Two battery packs ride in an open pocket on top of a drone's plastic spray tank. This part holds them there.

- Datum: the middle of the four seats named below, level with their tops; x towards the pocket's open end.
- The packs lie side by side, 188 mm along x and 148 mm across, 3.8 kg together, on a 5 mm foam pad.
- The pocket is 160 mm wide; its closed end is at x −100.
- Four M5 threaded seats stand 3 mm above its floor, at x ±80, y ±55. Moulding scatter changes their diagonal, 194 mm, by up to 2.4 mm.
- Two straps, 20 mm wide and 2 mm thick, pass under this part at x ±48 and round the packs.
- The packs must not slide out of the open end under 1.5 g, but one person lifts them out in seconds.
- Rain and spray; bare hands.
- 800 a year.

The packs need a flat bed and a stop at the open end. Both come from one piece of 1.5 mm sheet with a single bend. 5052-H32 bends without cracking at the 2 mm inside radius, and anodising protects it from the spray.

The lip is 15 mm high and 120 mm wide. Its inner face stands 3 mm behind the packs, which leaves room for a foam strip. At 1.5 g they push with 56 N; about 9 mm above the bend that gives 11 MPa. The packs are lifted over the lip once the straps are open. Its upper corners are rounded to 5 mm for the hands.

Round holes would not always meet the seats. The four slots are 5.8 mm wide and 8.8 mm long and point to the middle, so they take up 3 mm on the diagonal while still centring the tray. It rests on the seats, and the straps pass through the 3 mm beneath. Two windows, 136 × 46 mm, take out about 50 g.

CAD program (build123d, mm):

```python
"""Battery tray."""

import math
from build123d import *

PACK_L = 188
PACK_W = 74
TRAY_T = 1.5
TRAY_SCREW = (80, 55)
TRAY_L, TRAY_LIP_W, TRAY_LIP_H, TRAY_LIP_R, TRAY_BEND_R = 184, 120, 15, 5, 2  # the lip stops the packs at the open tail
TRAY_SLOT_W = 5.8
TRAY_SLOT_TRAVEL = 3
BUFFER_T = 3
TRAY_BEND_X = PACK_L / 2 + BUFFER_T - TRAY_BEND_R


def corners(x, y):
    return [(x, y), (-x, y), (-x, -y), (x, -y)]


def tray_outline(slot_w):
    with BuildSketch() as outline:
        RectangleRounded(TRAY_L, 2 * PACK_W, 6)
        with GridLocations(1, PACK_W, 1, 2):
            RectangleRounded(2 * TRAY_SCREW[0] - 24, PACK_W - 28, 10, mode=Mode.SUBTRACT)
        for x, y in corners(*TRAY_SCREW):
            with Locations((x, y)):
                SlotCenterToCenter(TRAY_SLOT_TRAVEL, slot_w, rotation=math.degrees(math.atan2(y, x)), mode=Mode.SUBTRACT)
    return outline.sketch


outline = tray_outline(TRAY_SLOT_W)
with BuildPart() as tray:
    extrude(outline, TRAY_T)
    with BuildSketch(Plane.XZ) as lip:
        foot, inside = TRAY_L / 2, TRAY_BEND_X + TRAY_BEND_R
        Polygon((foot, 0), (inside + TRAY_T, 0), (inside + TRAY_T, TRAY_LIP_H), (inside, TRAY_LIP_H), (inside, TRAY_T), (foot, TRAY_T), align=None)
        fillet(lip.vertices().sort_by_distance((inside, TRAY_T))[0], TRAY_BEND_R)
        fillet(lip.vertices().sort_by_distance((inside + TRAY_T, 0))[0], TRAY_BEND_R + TRAY_T)
    extrude(amount=TRAY_LIP_W / 2, both=True)
    fillet(tray.edges().filter_by(Axis.X).group_by(Axis.Z)[-1], TRAY_LIP_R)

result = tray.part
```
